Please design the lower finger rest of a hand-held flying spinner. The child pinches the toy here while everything above it spins. Heights are from your underside.

A steel spindle stands on the centre line with its end at 4 mm. Its tail is knurled, 1.9 mm +0.05/0 over its twelve crests and 4.6 mm long. Your piece alone must hold it for good. A 4 mm thrust washer runs on your top face, which must lie at 8.8 mm.

Propeller blades sweep above 9.4 mm, and a guard ring surrounds you at 21.2 mm radius. The propeller's downwash must get past with little hindrance. The pinch reaches 50 N and can be off centre; it must go into the spindle's end. The toy also gets dropped. Each gram counts. We need 500,000 a year.

The piece must grip a spindle, spread a fingertip's force and stay open to the air. ABS is stiff enough for the first two, and injection moulding forms it in one shot.

The bore is 1.87 mm, +0.015/−0.05. The smallest tail still bites 1.900 − 1.885 = 0.015 mm, and the largest 0.13 mm. Only the twelve crests cut in, which spares the 4.5 mm boss the hoop stress of a plain pin that tight. The bore ends at 4 mm on a 1.2 mm floor, so the pinch goes straight into steel.

A 28 mm wheel, 4 mm high, gives the finger room. Its 1.2 mm face is cut into windows, leaving eight spokes and a middle ring, each 1.3 mm wide. Every second spoke carries a 0.9 mm rib from boss to skirt, up to 3.2 mm above the underside, against an off-centre push. The lower edge is rounded 0.5 mm for the finger.

The part in build123d (millimetres):

```python
"""Lower cap."""

import math
from build123d import *

draft = 1
lean = math.tan(math.radians(draft))
lead_in = 0.3
tail_grip = 0.03
cap_wall = 0.95
cap_a = 20
cap_vent_d = 1.0
wheel_r, wheel_h, wheel_t = 14, 4, 1.2
wheel_ring_r, wheel_hub_r, wheel_spokes, wheel_spoke_w = 8.8, 4.5, 8, 1.3
wheel_ribs, wheel_rib_t, wheel_rib_z = 4, 0.9, 3.2
wheel_boss_d = 4.5
spindle_z = 4.0
tail_d = 1.9
lower_thrust_z = 8.8


def outline(points, plane=Plane.XZ):
    """A sketch through corners; a third number rounds that corner."""
    clockwise = sum(a[0] * b[1] - a[1] * b[0] for a, b in zip(points, [*points[1:], points[0]])) < 0
    with BuildSketch(plane) as sketch:
        with BuildLine():
            Polyline(*[p[:2] for p in (points[::-1] if clockwise else points)], close=True)
        make_face()
        for x, y, radius in (p for p in points if len(p) == 3):
            fillet(sketch.vertices().sort_by_distance((x, y, 0))[0], radius)
    return sketch.sketch


def turned(points):
    """A solid turned about z from its half section."""
    with BuildPart() as solid:
        revolve(outline(points), Axis.Z)
    return solid.part


def pin(d, z0, z1, mouth=0.0, taper=0.0):
    """A round plug from z0, where it has a lead-in of mouth, to z1."""
    way, r = math.copysign(1, z1 - z0), d / 2
    start = [(r + mouth, z0), (r, z0 + way * mouth)] if mouth else [(r, z0)]
    return turned([(0, z0), *start, (r - taper * abs(z1 - z0), z1), (0, z1)])


with BuildPart() as cap:
    revolve(outline([(0, 0), (wheel_r - 0.05, 0, 0.5), (wheel_r, wheel_h), (wheel_r - cap_wall, wheel_h), (wheel_r - cap_wall - 0.05, wheel_t), (wheel_boss_d / 2 + 0.1, wheel_t, 0.4), (wheel_boss_d / 2, lower_thrust_z), (0, lower_thrust_z)]), Axis.Z)
    with BuildSketch() as windows:
        Circle(wheel_r - cap_wall - 0.3)
        Circle(wheel_ring_r + wheel_spoke_w / 2, mode=Mode.SUBTRACT)
        Circle(wheel_ring_r - wheel_spoke_w / 2)
        Circle(wheel_hub_r, mode=Mode.SUBTRACT)
        with PolarLocations(0, wheel_spokes // 2, cap_a, 180):
            Rectangle(2 * wheel_r, wheel_spoke_w, mode=Mode.SUBTRACT)
        fillet(windows.vertices(), 0.5)
    extrude(amount=wheel_t, mode=Mode.SUBTRACT)
    # Every second spoke carries a rib from the boss to the skirt
    with PolarLocations((wheel_boss_d + 2 * wheel_r - 3 * cap_wall) / 4, wheel_ribs, cap_a + 360 / wheel_spokes):
        Box(wheel_r - wheel_boss_d / 2, wheel_rib_t, wheel_rib_z, align=(Align.CENTER, Align.CENTER, Align.MIN))
    # The spindle stands on a floor between its seat and the blind centre hole
    add(pin(tail_d - tail_grip, lower_thrust_z, spindle_z, lead_in), mode=Mode.SUBTRACT)
    add(pin(cap_vent_d + 0.1, 0, spindle_z - wheel_t, taper=lean), mode=Mode.SUBTRACT)

result = cap.part
```
